The thumb of a robot hand swings 90° on an upright steel shaft, and this lever turns the shaft. We need 2,000 a year.

Take the shaft's axis as datum, with height counted from the bearing flange under the lever. The shaft is 3.98 mm in diameter and ends at 4.4 mm. It has a 1.5 mm cross hole at 2.2 mm height. A linear servo pulls and pushes with 200 N, and holds 250 N at rest. Its rod ends in a 5 mm thick eye for a 2 mm hardened pin, and the eye's centre line runs at 7.0 mm height, so it passes above the lever. The servo has 11 mm of stroke, and its tail pivots on a pin 46.6 mm from the shaft. Seen from above at mid-swing, the shaft's cross hole runs 23° anticlockwise of the line from the shaft to that pin. At every angle the shaft needs at least 0.9 N m. Any play here shows up at the thumb's tip. Dry, indoors.

Lever length is a trade between torque and stroke. At 7 mm the 90° swing takes 9.9 mm of the 11 mm stroke, and the arm is 4.9 to 7 mm, so 200 N gives at least 0.98 N m.

The rod passes above the lever, so its pin is loaded 2.6 mm over the top face and tries to tilt in its hole. The lever therefore uses the shaft's full 4.4 mm and is milled from 7075-T6. When the servo holds 250 N, the pin's seat sees about 215 MPa at its edge, against a yield of about 500. The seat is reamed to 1.99 mm, so the pin is tight.

The hub is 8 mm across with a reamed 4 mm bore. A spring pin, 1.5 mm thick and 8 mm long, runs through hub and shaft, 120° from the arm, where it misses the other pin, and takes up the play. The arm's end has a 2.5 mm radius and blends into the hub.

The part in CadQuery (millimetres):

```python
"""Swing crank."""

import math
import cadquery as cq

DOWEL_TIGHT = 1.99
ROLL_PIN = 1.5
SHAFT_D = 4
SWING_CRANK = 7
SWING_CRANK_T = 4.4

CRANK_PIN_Z, CRANK_PIN_ANGLE = SWING_CRANK_T / 2, 120
CRANK_HUB_R, CRANK_END_R = 4, 2.5


def radial(angle):
    return cq.Vector(math.cos(math.radians(angle)), math.sin(math.radians(angle)), 0)


lever = (
    cq.Workplane("XY")
    .center(SWING_CRANK / 2, 0)
    .slot2D(SWING_CRANK + 2 * CRANK_END_R, 2 * CRANK_END_R)
    .extrude(SWING_CRANK_T)
)

pin_hole = (
    cq.Workplane(cq.Plane(origin=(0, 0, CRANK_PIN_Z), xDir=(0, 0, 1), normal=radial(CRANK_PIN_ANGLE)))
    .circle(ROLL_PIN / 2)
    .extrude(4.5, both=True)
)

crank = (
    cq.Workplane("XY")
    .circle(CRANK_HUB_R)
    .extrude(SWING_CRANK_T)
    .union(lever)
    .edges("|Z")
    .edges(cq.selectors.BoxSelector((0.1, -CRANK_HUB_R, 0), (CRANK_HUB_R, CRANK_HUB_R, SWING_CRANK_T)))
    .fillet(3.5)
    .faces(">Z")
    .workplane(origin=(0, 0, 0))
    .hole(SHAFT_D)
    .pushPoints([(SWING_CRANK, 0)])
    .hole(DOWEL_TIGHT)
    .cut(pin_hole)
)

result = crank
```
